We need the visible skin of a desk lamp's base, in bright metal. Take the origin on the desk under the base's middle, x to the front, z up.

- An iron weight fills it: 184 mm across, flat top at z 41.2, edge radius 8.
- A rubber ring carries the skin's lower edge at z 7 and fits round a diameter of 188.
- At (-44, 0) a 16 mm threaded bush passes through, with two flats 14 apart that face y. Its flange clamps the skin on the weight, and the skin must keep it from turning while it is tightened.
- At (56, 0) a switch body, 18 in x by 33 in y, drops in. Its M3 screws are at y +22 and -22.
- At z 19, 134 and 148 degrees round from x, two cord bushings each need an 11.1 mm hole with flats 10 apart. Each cord may be pulled with 60 N.

Dry rooms; 20,000 a year.

This is a shallow round cup with a good surface, so I draw it from 0.8 mm DC01 steel, then polish and chrome it. The blank is about 250 mm, trim included, for a 188 mm cup, a ratio of 1.3, which one draw can do. The outer corner radius is 8 mm, ten thicknesses, so the sheet flows over it easily.

The top lies at z 42, directly on the weight, and the wall ends at z 7 on the ring. Inside, the cup is 186.4 mm across, which leaves 1.2 mm round the casting.

All holes are pierced after drawing, so the draw can't distort them. The bush hole is 16.3 mm with flats 14.3 apart: the bush drops in but can't spin. The switch window is 19 x 34 mm, half a millimetre clear on each side, with 4 mm holes for its screws. The two holes in the wall have their flats above and below, which keeps the cord bushings from twisting.

The part in OpenSCAD (millimetres):

```openscad
// Base shell.

$fn = 96;

BASE_R = 94;
BASE_H = 42;
BASE_ROUND = 8;
SHELL_T = 0.8;
RIM_Z = 7;  // shell and weight stand on the ring at this height
BUSH_X = -44;
SWITCH_X = 56;
SWITCH_SCREWS = 44;
SWITCH_BODY = [18, 33, 18];
INLET_ANGLES = [134, 148];  // the two cord bushings
INLET_Z = 19;
INLET_D = 11.1;  // hole for a strain relief bushing, which the flats keep from twisting
INLET_FLATS = 10;
SWITCH_HOLES = [for (side = [-1, 1]) [SWITCH_X, side * SWITCH_SCREWS / 2]];
BUSH_THREAD = 16;
BUSH_FLATS = 14;
BUSH_HOLE = [BUSH_THREAD + 0.3, BUSH_FLATS + 0.3];

eps = 0.01;

// A plane on the base's wall, facing outward, with its x level.
module radial(angle, r, z) {
    rotate(angle) translate([r, 0, z]) rotate([90, 0, 90]) children();
}

// A circle with two flats, which face y.
module flatted(d, flats) {
    intersection() {
        circle(d = d);
        square([d + 1, flats], center = true);
    }
}

// Half section of a cylinder from z0 to z1 with a rounded top edge.
module half_section(r, z0, z1, round_r) {
    hull() {
        translate([0, z0]) square([r, z1 - round_r - z0]);
        translate([0, z0]) square([r - round_r, z1 - z0]);
        translate([r - round_r, z1 - round_r]) circle(round_r);
    }
}

module shell() {
    rotate_extrude($fn = 360)
        difference() {
            half_section(BASE_R, RIM_Z, BASE_H, BASE_ROUND);
            half_section(BASE_R - SHELL_T, RIM_Z - 1, BASE_H - SHELL_T, BASE_ROUND - SHELL_T);
        }
}

module bush_hole() {
    translate([BUSH_X, 0]) flatted(BUSH_HOLE[0], BUSH_HOLE[1]);
}

module switch_holes() {
    for (p = SWITCH_HOLES) translate(p) circle(2);
}

module switch_opening() {
    translate([SWITCH_X, 0])
        offset(r = 1) offset(delta = -1)
            square([SWITCH_BODY[0] + 1, SWITCH_BODY[1] + 1], center = true);
}

difference() {
    shell();

    translate([0, 0, BASE_H - SHELL_T - eps])
        linear_extrude(SHELL_T + 2 * eps) {
            bush_hole();
            switch_holes();
            switch_opening();
        }

    for (angle = INLET_ANGLES)
        radial(angle, BASE_R, INLET_Z)
            linear_extrude(6, center = true) flatted(INLET_D, INLET_FLATS);
}
```
